Under the left end of a washdown robot cell, a strip of floor is open between the end wall and two legs. It has to let water and scraps drain but keep hands out: moving fingers come down to 337 mm above it, and ISO 13857 asks 120 mm behind slots up to 20 mm wide. Measured from the wall's inside face, the legs are 120 mm square, with corners rounded to 8 mm, and stand from 29 to 149 mm; the next floor section begins at 153 mm. Across the cell the legs' inner faces are 1,054 mm apart, and the side panels' inside faces 1,294 mm. It is hosed daily with hot water and foam, and 40 are needed a year.

The piece must fill an awkward outline and stay open to water, so I laser cut it from 3 mm stainless 304 and weld it to the wall, both legs and both side panels. No bolts means fewer crevices, and the seam along the wall keeps the sheet flat without bends.

It is 149 mm wide, flush with the legs' inner faces, which leaves 4 mm to the next section. At each end a tongue 28 mm wide runs on past the leg to the side panel, so no hole stays open behind the leg.

Every edge that faces a leg or a side panel stands back by 1 mm: the sheet is 1,292 mm long between side panels 1,294 mm apart, and 1,052 mm between the legs. The notches' inner corners are rounded to 9 mm, which keeps the same 1 mm round the legs' corners. Cut size for size with sharp notches, the sheet would be kept out by a frame welded slightly tight, and would leave a hole about 3 mm wide at each leg's rounded corner. The weld fills the gap, at the side panels too. There each leg's other rounded corner leaves a hole about 3 mm wide beside the tongue, which takes extra filler rod.

The 29 slots are 110 × 20 mm. Twenty is the widest that the 120 mm rule covers, and 337 mm is there. They run across the strip, so the webs between them are short: 15 mm wide and 110 mm long. A margin of 19.5 mm stays along both long edges.

CAD program (CadQuery, mm):

```python
"""End grille. It is welded in between the left wall and the legs.

The origin is the middle of the cell, on the sheet's underside; the wall's inside face lies at x = -1047.
"""

import cadquery as cq

CELL_X, CELL_Y, SKIN = 1050, 650, 3  # half length, half depth, sheet
IN_X, IN_Y = CELL_X - SKIN, CELL_Y - SKIN
END_GRILLE_SLOT = 110
GRILLE_SLOT_W = 20
GRILLE_WEB = 15
LEG_W = 120
LEG_X = 958
LEG_Y = IN_Y - LEG_W / 2
LEG_R = 8  # the legs' rounded corners
END_GRILLE_PLAY = 1  # to each leg and side panel; the weld fills it

inner, outer, y = LEG_W / 2 - LEG_X, -LEG_W / 2 - LEG_X - END_GRILLE_PLAY, LEG_Y - LEG_W / 2 - END_GRILLE_PLAY
end, notch = IN_Y - END_GRILLE_PLAY, LEG_R + END_GRILLE_PLAY  # each notch is rounded about its leg's corner

piece = (
    cq.Workplane("XY")
    .polyline([(-IN_X, -end), (outer, -end), (outer, -y), (inner, -y), (inner, y), (outer, y), (outer, end), (-IN_X, end)])
    .close()
    .extrude(SKIN)
    .edges("|Z")
    .edges(cq.selectors.BoxSelector((outer - 1, -y - 1, -1), (outer + 1, y + 1, SKIN + 1)))
    .fillet(notch)
)

pitch = GRILLE_SLOT_W + GRILLE_WEB
last = int((y - GRILLE_SLOT_W) // pitch)
slots = (
    cq.Workplane("XY")
    .center((inner - IN_X) / 2, 0)
    .rarray(1, pitch, 1, 2 * last + 1)
    .slot2D(END_GRILLE_SLOT, GRILLE_SLOT_W)
    .extrude(SKIN)
)

result = piece.cut(slots)
```
